Two aluminium parts of a robot's wrist are bolted together and leave a narrow seam that coolant splashes and dust can enter. Please design the seal for it, to IP54.

The parts bear on each other further in, metal to metal, and that contact sets the arm's geometry: the seal must not hold them apart. The room for it is a flat ring between Ø63 and Ø73, and 0.65 mm high once the screws are tight. A pin of Ø2 crosses this room at radius 34 mm. The inner wall is a spigot that the seal can be slipped over before the parts are joined.

The seam is static, and is opened only when a joint is changed. One per arm, 500 a year, used at 0 to 45 °C.

With only 0.65 mm of room and a metal stop that has to close fully, the seal must give way easily. Solid rubber filling the ring would resist the screws, so I take foam sheet, 1 mm thick, which closes by 35%. It must be closed-cell, of nitrile or neoprene rubber: open cells would soak up the coolant and pass it on, and EPDM swells in its oil.

The ring is Ø63 inside, so the spigot centres it during assembly. Outside it is Ø72.5, which leaves 0.25 mm to the wall for the foam to spread into.

The pin falls inside this band. A Ø2 hole at radius 34 mm lets it through, with 1.5 mm of foam on the inner side and 1.25 mm on the outer, so the ring stays closed round it. The hole also keeps the gasket from turning while the parts are brought together.

The shape is flat throughout, so a simple steel-rule die cuts ring and hole in one stroke, which suits 500 a year.

The part in CadQuery (millimetres):

```python
"""Spacer gasket."""

import cadquery as cq

JOINT_SIZES = dict(
    spigot_r=(49.5, 31.5),  # coupling spigot
    pin=(2, 2), pin_r=(52, 34),  # clocking pin
)
RUN = 0.25
SPACER_GASKET = 1
SPACER_GASKET_R = 36.5


class Module:
    """One size of joint, with the levels that follow from its sizes."""

    def __init__(j, k):
        j.spigot_r = JOINT_SIZES["spigot_r"][k]
        j.pin = JOINT_SIZES["pin"][k]
        j.pin_r = JOINT_SIZES["pin_r"][k]


SMALL = Module(1)


def spacer_gasket_radii():
    return SPACER_GASKET_R - RUN, SMALL.spigot_r


outer_r, inner_r = spacer_gasket_radii()

result = (
    cq.Workplane("XY")
    .circle(outer_r)
    .circle(inner_r)
    .moveTo(SMALL.pin_r, 0)
    .circle(SMALL.pin / 2)
    .extrude(SPACER_GASKET)
)
```
